This is the front wall of a microplate sealer's head, 100 mm in front of the rear wall. x runs from the track's middle towards the loading end, z up from the bench, in mm.

Behind it:
- a yoke's loose 6 mm pivot shaft at (-44, 184), 66 N; the rear wall stops its other end
- cam spindle bushes, 12 x 8 long, at (-80, 202) and (-26, 202)
- a 6 mm stop pin at (2.95, 198.15)
- the cutter's guard, tapped M4 at (62, 183) and (62, 195), under blades that reach x = 70, z = 205

A top plate rests on it at z = 218.5, x = -100 to 55, held by M3 screws at x = -93, -2 and 30, 4 mm in front of the wall's rear face. In front sits an open-backed keypad housing, x = -122 to 46, z = 150 to 217, its cable bush 14 mm at (-55, 203). Its ends are tapped M3 at x = -119 and 43, z = 166 and 198, for countersunk screws from behind the wall.

A peel bar passes it, underside at z = 208.5 from x = 53, near face leaning 30 degrees outward. Film loops slide onto the bar from the front, but openings towards the cutter may not exceed 8 mm. Build 80 yearly.

The wall must carry shafts, close off the cutter and still let film in. It is an 8 mm plate of 6061 aluminium, laser-cut, reamed where bushes and pins fit, and anodised.

Eight millimetres supports the cam bushes over their full length. It also leaves 2.5 mm on each side of the M3 threads in the top edge, which hold the top plate.

The pivot's hole is blind, 4.5 mm deep from behind, so the remaining 3.5 mm keeps the shaft in. With 4 mm of shaft engaged, 66 / (6 x 4) = 2.8 MPa.

Round the peel bar the outline stays about 3 mm away, below it and along its leaning face. A loop of film slides through, and the gap is well under 8 mm. A nose reaches out to x = 70 and up to z = 205.5, where it covers the ends of guard and blades.

The rest of the outline follows the keypad housing and closes its open back.

The model, in build123d:

```python
"""Head cheek."""

from math import radians, tan
from build123d import *

UP = (0, 0, 1)
FRONT = (0, 1, 0)
REAR = (0, -1, 0)
RIGHT = (1, 0, 0)
LEFT = (-1, 0, 0)
BELOW = (Align.CENTER, Align.CENTER, Align.MAX)
CUT = Mode.SUBTRACT


def grid(us, vs):
    return [(u, v) for u in us for v in vs]


def pair(half, middle=0):
    return middle - half, middle + half


PITCH = {2.5: 0.45, 3: 0.5, 3.5: 0.6, 4: 0.7, 5: 0.8, 6: 1, 8: 1.25, 10: 1.5, 16: 1.5, 20: 1.5}
CLEAR = {2.5: 2.9, 3: 3.4, 3.5: 3.9, 4: 4.5, 5: 5.5, 6: 6.6}
SINK = {3: 6.3, 3.5: 8.2, 4: 9.4, 5: 10.4, 6: 12.6}  # ISO 15065
DOWEL_PRESS = 0.03
PIN_SEAT = {d: d - DOWEL_PRESS for d in (4, 6, 8)}
POD_PORT = (-55, 203)
PORT_D = 14
HEAD_TOP, TOP_T, TOP_X, HEAD_Y, FACE_T = 224.5, 6, (-100, 55), 50, 8
CEILING = HEAD_TOP - TOP_T
TOP_HOLES = grid((-93, -2, 30), pair(HEAD_Y + FACE_T / 2))
PIVOT_X = -44
ROLLER_Z = 184
AXLE_D = 6
YOKE_T = 14
SWING, SWING_ARM = 5, 48  # the yoke meets its stop pins before the roller meets the blade
CAM_X = -80
CAM_D = 24
CAM_OFF = 1
CAM_Z = ROLLER_Z + YOKE_T / 2 + CAM_D / 2 - CAM_OFF
CUT_X = -26
CHEEK_BUSH = 12
CAMS = grid((CAM_X, CUT_X), [CAM_Z])
PEEL_Z = 208.5
PEEL_LEAN = 30
WEB_GAP = 3
BLADE_Z = 203.2
ANVIL_X = (20, 70)
ANVIL_T = 2.8
GUARD_X = (38.5, ANVIL_X[1])
GUARD_Z = (177.5, BLADE_Z - ANVIL_T)
GUARD_HOLES = [grid([x], pair(6, 189)) for x in (75.5, 62)]
POD_X = (-122, 46)
POD_Z = (150, 217)
POD_END = 6
POD_FEET = (166, 198)


def at(point, way=UP, x=None):
    """A place whose z points along way."""
    return Plane(point, x_dir=x or (FRONT if way in (LEFT, RIGHT) else RIGHT), z_dir=way).location


def on_y(y, points, about=(0, 0)):
    return [(x + about[0], y, z + about[1]) for x, z in points]


def drill(points, way, d, depth, sink=0):
    """Holes into a face that looks along way."""
    with Locations(*[at(p, way) for p in points]):
        Cylinder(d / 2, depth, align=BELOW, mode=CUT)
        if sink:
            Cone(d / 2, sink / 2, (sink - d) / 2, align=BELOW, mode=CUT)


def countersink(points, way, m, depth):
    """In thin sheet the hole is wider, so that a land is left."""
    drill(points, way, max(CLEAR[m], round(SINK[m] - 1.4 * depth, 1)), depth, SINK[m])


def tap(points, way, m, depth):
    """Blind threads, drilled three pitches deeper."""
    drill(points, way, m, depth)
    drill(points, way, m - PITCH[m], depth + 3 * PITCH[m])


YOKE_STOP = tuple(Vector(PIVOT_X, ROLLER_Z) + Vector(SWING_ARM, YOKE_T / 2 + 3).rotate(Axis.Z, SWING))[:2]
POD_ENDS = POD_X[0] + POD_END / 2, POD_X[1] - POD_END / 2
POD_SEATS = grid(POD_ENDS, POD_FEET)

(left, right), low, ledge, nose = POD_X, POD_Z[0], PEEL_Z - WEB_GAP, GUARD_X[1]
with BuildPart() as cheek:
    with BuildSketch(Plane.XZ) as side:
        Polygon((left, low), (right, low), (right, GUARD_Z[0]), (nose, GUARD_Z[0]), (nose, ledge),
                (TOP_X[1] - (CEILING - ledge) * tan(radians(PEEL_LEAN)), ledge), (TOP_X[1], CEILING), (left, CEILING), align=None)
        fillet(side.vertices().sort_by(Axis.Y)[:-2], 3)
    extrude(amount=-FACE_T)
    for points, d in (([POD_PORT], PORT_D), (CAMS, CHEEK_BUSH), ([YOKE_STOP], PIN_SEAT[6]), (GUARD_HOLES[1], CLEAR[4])):
        drill(on_y(0, points), REAR, d, FACE_T)
    drill([(PIVOT_X, 0, ROLLER_Z)], REAR, AXLE_D, 4.5)
    countersink(on_y(0, POD_SEATS), REAR, 3, FACE_T)
    tap([(x, FACE_T / 2, CEILING) for x, y in TOP_HOLES if y > 0], UP, 3, 9)

result = cheek.part
```
